This half closes a mecanum wheel and holds the outer ends of nine 2.5 mm roller pins; from the joint plane it may rise 18 mm, and it must stay within 39.5 mm radius to clear the floor. The pins cross the joint at 32.4 mm radius, every 40° from 0°, rise at 45°, clockwise seen from outside, and end 20.75 mm along; their rollers, 15.2 mm across, narrowing to 9.8 mm, reach 17.7 mm along and need 0.3 mm free. The other half offers a butting ring at 21.7 to 23.2 mm radius, five 4.6 mm spigots 4.2 mm tall, piloted for 2 × 8 mm pan-head screws (19.5 mm radius, every 72° from 36°), a 3.4 mm stud 6 mm tall (10 mm radius, 0°) and a central web for a shared M3 screw; a pin brings 100 N sideways, its roller 90 N lengthwise; indoors, 50,000 yearly.

Nine slanted pins must drop into this half as it closes, so every seat opens along the wheel's axis. A two-plate mould can then form it in ABS without slides, which suits 50,000 a year.

- **Seats:** 2.6 mm wide, with parallel flanks to 1 mm past the pin's centre, then a 10° funnel that catches the tip. They end 0.3 mm beyond the pin.
- **Ears:** they start 18 mm along the pin, which gives the roller its 0.3 mm, and are 4.2 mm thick. That leaves 1.15 mm of closed skin over the pin's end. A 2.2 mm gusset props each ear on the drum.
- **Joint:** 4.8 mm sockets take the spigots with 0.1 mm all round. The screw heads bear on 1.5 mm of plastic at the bottom of deep counterbores.
- **Centre:** a 7 mm hexagon bore lets the M3 head down to a 2 mm web.

The floor is 1.8 mm thick, and ribs tie the sleeve to the drum.

The model, in build123d:

```python
"""Front hub."""

from functools import cache
from math import cos, hypot, radians, sin, tan
from build123d import *

WHEEL_D, WIDTH = 80, 36
ROLLERS, SLANT = 9, 45
HALF = WIDTH / 2
TREAD_D = 15.2
CORE_L = 35.4
AXLE_D, AXLE_L, AXLE_CHAMFER = 2.5, 41.5, 0.25
END_PLAY = 0.6
SEAT_PLAY = 0.1
AXLE_PLAY = 0.3
CRUSH_R, CRUSH_DEPTH = 0.3, 1.6  # a rib that pinches the axle in the other half's seats, and how far in it crosses the axle; this half has none
SEAT_GRIP, SEAT_FLARE = 1, 10  # the seat's flanks are parallel so far past the axle's centre; then they and the end wall open as a funnel
FIT = 0.1  # moulding tolerance
PITCH_R = (WHEEL_D - TREAD_D) / 2
RIM_R, RIM_T = 34.3, 2.5  # radius to the rim's nine flats
EAR_R, EAR_T, EAR_INSET = 4.3, 4.2, 0.8  # the nose is set in from the axle, to clear the floor by 1 mm
EAR_UPPER, EAR_LOWER, EAR_FLANK = 25, 80, 14  # angles at which the flanks leave the round nose, and their length
VALLEY_START, VALLEY_OPEN, VALLEY_SLOPE = 16.5, 58, 35
EDGE_R, INNER_EDGE_R, RIDGE_R, VALLEY_R, EAR_BLEND = 1.5, 0.6, 1.8, 1, 2
CORED_R = 29.5  # inside this radius the ears are thinned to the rim's wall
GUSSET_TURN, GUSSET_T, GUSSET_R, GUSSET_SLOPE = 30.5, 2.2, 33.5, 42  # props each ear on the drum, between the rollers
TOE_Z, TOE_R = 9.3, 5  # the gusset's edge curves level and runs out into the ear
RIM_LOW = 8  # no part of the rim comes nearer to the joint
RELIEF_R, RELIEF_L, RELIEF_TAPER = 5.7, 5, 26  # hollow that clears the roller's end
EAR_IN = (CORE_L + END_PLAY) / 2
EAR_OUT = EAR_IN + EAR_T
RECESS_D, RECESS_DEPTH, RECESS_FILLET, RECESS_DRAFT = 44.8, 6, 0.4, 5
MOUTH_D, MOUTH_DEPTH, MOUTH_EDGE, MOUTH_BLEND = 49.4, 2.2, 0.8, 2
WALL, DRAFT, DRUM_DRAFT, ROOT_R, LEAD_IN = 1.8, 0.6, 1, 0.5, 0.4
DRUM_R, DRUM_T, DRUM_H, DISH_R = 23.2, 1.5, 7, 25.2  # the drum, which flares to DISH_R under the rim
HEX_AF, HEX_TURN = 7, -12  # at the front mouth
WEB_T, WEB_HOLE_D = 2, 3.4  # one M3 screw clamps both halves' webs
SLEEVE_D, RIB_T, RIB_H, TIE_T = 11, 1.2, 9, 2.4  # one rib is thicker where it ties the index boss to the sleeve
INDEX_D, INDEX_R = 4, 10
INDEX_BOSS_D = 6.4
SPIGOT_D, SPIGOT_H = 4.6, 4.2  # the rear screw bosses enter the front ones before the axles reach their seats
FLOOR_Z = HALF - RECESS_DEPTH
UNDER_Z = FLOOR_Z - WALL
SCREWS, SCREW_R, SCREW_TURN, COUNTERBORE_D = 5, 19.5, 36, 4.8
BOSS_D = 7.2
CLEAR_D = 2.3
HEAD_Z = 5.8
UP = (Align.CENTER, Align.CENTER, Align.MIN)
DOWN = (Align.CENTER, Align.CENTER, Align.MAX)
ROLLER = Pos(PITCH_R, 0, 0) * Rot(SLANT, 0, 0)  # middle of the first roller, z along its axle
ROLLER_PLACES = [turn * ROLLER for turn in PolarLocations(0, ROLLERS)]
SCREW_PLACES = PolarLocations(SCREW_R, SCREWS, SCREW_TURN).locations
INDEX_PLACE = Pos(INDEX_R, 0)
SLOPE = tan(radians(DRAFT))
RIDGE_Y = (HALF * cos(radians(SLANT)) - EAR_OUT) / sin(radians(SLANT))
FLANK = Plane(Pos(VALLEY_START, RIDGE_Y, HALF) * Rot(0, 0, -VALLEY_OPEN) * Rot(-VALLEY_SLOPE, 0, 0))


def outside(radius):
    """Picks the edges beyond a radius."""
    return lambda edge: hypot((edge @ 0.5).X, (edge @ 0.5).Y) > radius


def facets(top, ear, drop, mouth_r, radius=WHEEL_D / 2 + WALL):
    """A ring with nine valleys: one side of each is square to an axle, the other slopes over the next roller."""
    with BuildPart() as valley:
        with Locations(ROLLER * Pos(0, 0, ear)):
            Box(WHEEL_D, WHEEL_D, HALF, align=UP)
        split(bisect_by=FLANK.offset(-drop))
        ear_side = valley.faces().filter_by(Plane(ROLLER)).sort_by(Axis.Z)[0]
        fillet(ear_side.edges() & valley.faces().filter_by(FLANK).edges(), VALLEY_R)
    with BuildPart() as ring:
        Cylinder(radius, top, align=UP)
        Cone(mouth_r - top, mouth_r, top, align=UP, mode=Mode.SUBTRACT)
        with PolarLocations(0, ROLLERS):
            add(valley.part, mode=Mode.SUBTRACT)
        fillet(ring.edges().filter_by(GeomType.LINE).group_by(Axis.Z)[-1], RIDGE_R)
    return ring.part


def relief():
    """Room under the rim for the ends of the rollers."""
    with BuildPart() as room:
        with Locations([place * Pos(0, 0, EAR_IN) for place in ROLLER_PLACES]):
            Cone(RELIEF_R + RELIEF_L * tan(radians(RELIEF_TAPER)), RELIEF_R, RELIEF_L, align=DOWN)
    return room.part


def wedge(radius, start, sweep, flank):
    """A round nose between two straight flanks."""
    with BuildSketch() as outline:
        with BuildLine():
            nose = CenterArc((0, 0), radius, start, sweep)
            Polyline(nose @ 1, nose @ 1 + (nose % 1) * flank, nose @ 0 - (nose % 0) * flank, nose @ 0)
        make_face()
    return outline.sketch


@cache
def rim():
    """The faceted rim with its nine ears."""
    with BuildPart() as ear:
        with BuildSketch(Plane(ROLLER * Pos(-EAR_INSET, 0))):
            add(wedge(EAR_R, -EAR_LOWER, EAR_LOWER + EAR_UPPER, EAR_FLANK))
        extrude(amount=WIDTH)
    with BuildPart() as plate:
        # Outline: nine flats, with an ear blended in at each corner
        with BuildSketch(Plane.XY.offset(RIM_LOW)):
            RegularPolygon(RIM_R, ROLLERS, major_radius=False, rotation=180 / ROLLERS)
        extrude(amount=HALF)
        with PolarLocations(0, ROLLERS):
            add(ear.part)
        split(bisect_by=Plane.XY.offset(RIM_LOW))
        split(bisect_by=Plane.XY.offset(HALF + FIT), keep=Keep.BOTTOM)
        corners = plate.edges() - plate.edges().filter_by(Plane.XY) - plate.faces().filter_by(GeomType.CYLINDER).edges()
        fillet(corners, EAR_BLEND)
        Cylinder(RECESS_D / 2, WIDTH, align=UP, mode=Mode.SUBTRACT)
        # Outer face
        add(facets(HALF, EAR_OUT, 0, MOUTH_D / 2), mode=Mode.INTERSECT)
        fillet(plate.edges(Select.NEW).filter_by(outside(CORED_R)), EDGE_R)
        mouth = plate.faces().filter_by(GeomType.CONE)
        fillet(mouth.edges().filter_by(outside(DRUM_R)), MOUTH_EDGE)
        # Inner face: one wall below the outer, and thicker at the ears
        add(facets(HALF - RIM_T, EAR_IN, RIM_T, RECESS_D / 2 - FIT), mode=Mode.SUBTRACT)
        fillet(plate.edges(Select.NEW).filter_by(outside(CORED_R)), INNER_EDGE_R)
        add(facets(HALF - RIM_T, EAR_OUT - RIM_T, RIM_T, DRUM_R, CORED_R), mode=Mode.SUBTRACT)
        add(relief(), mode=Mode.SUBTRACT)
    return plate.part


def hub_half(sleeve_d, tie_t, rib_h):
    """What both halves share; the joint lies at z = 0 and the outer face looks up."""
    lean, drum_slope = UNDER_Z * SLOPE, tan(radians(DRUM_DRAFT))
    dish_top = HALF - MOUTH_DEPTH - FIT
    drum_mid = DRUM_R - DRUM_T / 2
    knee = (DRUM_R - DRUM_T + TOE_Z * tan(radians(GUSSET_SLOPE)), TOE_Z)
    with BuildPart() as gusset:
        with BuildSketch(Plane(Pos(0, 0, dish_top) * Rot(180, 0, 0))):
            with PolarLocations((drum_mid + GUSSET_R) / 2, 1, GUSSET_TURN):
                Rectangle(GUSSET_R - drum_mid, GUSSET_T)
        extrude(amount=dish_top, taper=DRAFT)
        with BuildSketch(Plane.XZ) as edge:
            Polygon((0, 0), (DRUM_R - DRUM_T, 0), knee, (RIM_R, TOE_Z), (RIM_R, HALF), (0, HALF), align=None)
            fillet(edge.vertices().sort_by_distance(knee)[0], TOE_R)
        revolve(axis=Axis.Z, mode=Mode.INTERSECT)
        split(bisect_by=Plane(ROLLER).offset(EAR_OUT - WALL), keep=Keep.BOTTOM)
    with BuildPart() as hub:
        # Drum and floor
        with BuildSketch(Plane.XZ):
            Polygon((DRUM_R - DRUM_T, 0), (DRUM_R, 0), (DRUM_R + DRUM_H * drum_slope, DRUM_H), (DISH_R, dish_top),
                    (0, dish_top), (0, UNDER_Z), (DRUM_R - DRUM_T - UNDER_Z * drum_slope, UNDER_Z), align=None)
        revolve(axis=Axis.Z)
        # Sleeve, bosses and ribs
        for places, d in (([Pos()], sleeve_d), ([INDEX_PLACE], INDEX_BOSS_D), (SCREW_PLACES, BOSS_D)):
            with Locations(places):
                Cone(d / 2, d / 2 + lean, UNDER_Z, align=UP)
        with BuildSketch(Plane(Pos(0, 0, UNDER_Z) * Rot(180, 0, 0))):
            with PolarLocations(drum_mid / 2, SCREWS):
                Rectangle(drum_mid, RIB_T)
            Rectangle(INDEX_R, tie_t, align=(Align.MIN, Align.CENTER))
        extrude(amount=rib_h, taper=DRAFT)
        fillet(hub.edges().filter_by(Plane.XY).filter_by_position(Axis.Z, UNDER_Z - FIT, UNDER_Z + FIT), ROOT_R)
        add(rim())
        with PolarLocations(0, ROLLERS):
            add(gusset.part)
        # Recess
        with BuildSketch(Plane.XZ) as recess:
            Polygon((0, FLOOR_Z), (RECESS_D / 2, FLOOR_Z), (RECESS_D / 2 + RECESS_DEPTH * tan(radians(RECESS_DRAFT)), HALF), (0, HALF), align=None)
            fillet(recess.vertices().group_by(Axis.Y)[0].sort_by(Axis.X)[-1], RECESS_FILLET)
        revolve(axis=Axis.Z, mode=Mode.SUBTRACT)
        fillet(hub.edges(Select.NEW).group_by(Axis.Z)[-1], MOUTH_BLEND)
        Cylinder(WEB_HOLE_D / 2, FLOOR_Z, align=UP, mode=Mode.SUBTRACT)
    return hub.part


def seats(bottom, crush=0):
    """A blind axle seat in each ear. It opens along the wheel's axis, so it needs no slide; in this half its end wall stays AXLE_PLAY clear of the axle"""
    width, middle = AXLE_D + SEAT_PLAY, ROLLER * Pos(crush / 2, 0)
    with BuildPart() as seat:
        with BuildSketch(Plane(middle).offset(EAR_IN)):
            Circle(width / 2)
            Rectangle(width, SEAT_GRIP, align=(Align.CENTER, Align.MAX))
            with Locations((0, -SEAT_GRIP)):
                Trapezoid(width + 2 * EAR_R * tan(radians(SEAT_FLARE)), EAR_R, 90 - SEAT_FLARE, align=(Align.CENTER, Align.MAX))
        extrude(amount=bottom - EAR_IN)
        split(bisect_by=Plane(ROLLER * Pos(0, AXLE_CHAMFER - AXLE_D / 2, bottom) * Rot(-90 - SLANT - SEAT_FLARE, 0, 0)))
        if crush:
            # A crush rib along the draw, on the outer flank, presses the axle on the flank that bears the load
            with Locations((middle * Pos(width / 2 - crush + CRUSH_R, 0, EAR_IN + CRUSH_DEPTH)).position):
                Cylinder(CRUSH_R, HALF, mode=Mode.SUBTRACT)
    return [turn * seat.part for turn in PolarLocations(0, ROLLERS)]


def cored(places, d, level):
    """Drafted holes from the floor of the recess down to a level."""
    depth = FLOOR_Z - level
    with BuildPart() as holes:
        with Locations([place * Pos(0, 0, level) for place in places]):
            Cone(d / 2 - depth * SLOPE, d / 2, depth, align=UP)
    return holes.part


socket = SPIGOT_D / 2 + FIT
with BuildPart() as hub:
    add(hub_half(SLEEVE_D, TIE_T, RIB_H))
    add(seats(AXLE_L / 2 + AXLE_PLAY), mode=Mode.SUBTRACT)
    with BuildSketch(Plane.XY.offset(FLOOR_Z)):
        RegularPolygon(HEX_AF / 2, 6, major_radius=False, rotation=HEX_TURN)
    extrude(amount=WEB_T - FLOOR_Z, taper=DRAFT, mode=Mode.SUBTRACT)
    add(cored([INDEX_PLACE], INDEX_D, 0), mode=Mode.SUBTRACT)
    add(cored(SCREW_PLACES, COUNTERBORE_D, HEAD_Z), mode=Mode.SUBTRACT)
    # Sockets and clearance holes
    with Locations(SCREW_PLACES):
        Cone(socket, socket - SPIGOT_H * SLOPE, SPIGOT_H + FIT, align=UP, mode=Mode.SUBTRACT)
        Cone(socket + LEAD_IN, socket - LEAD_IN, 2 * LEAD_IN, align=UP, mode=Mode.SUBTRACT)
        Cylinder(CLEAR_D / 2, HEAD_Z, align=UP, mode=Mode.SUBTRACT)

result = hub.part
```
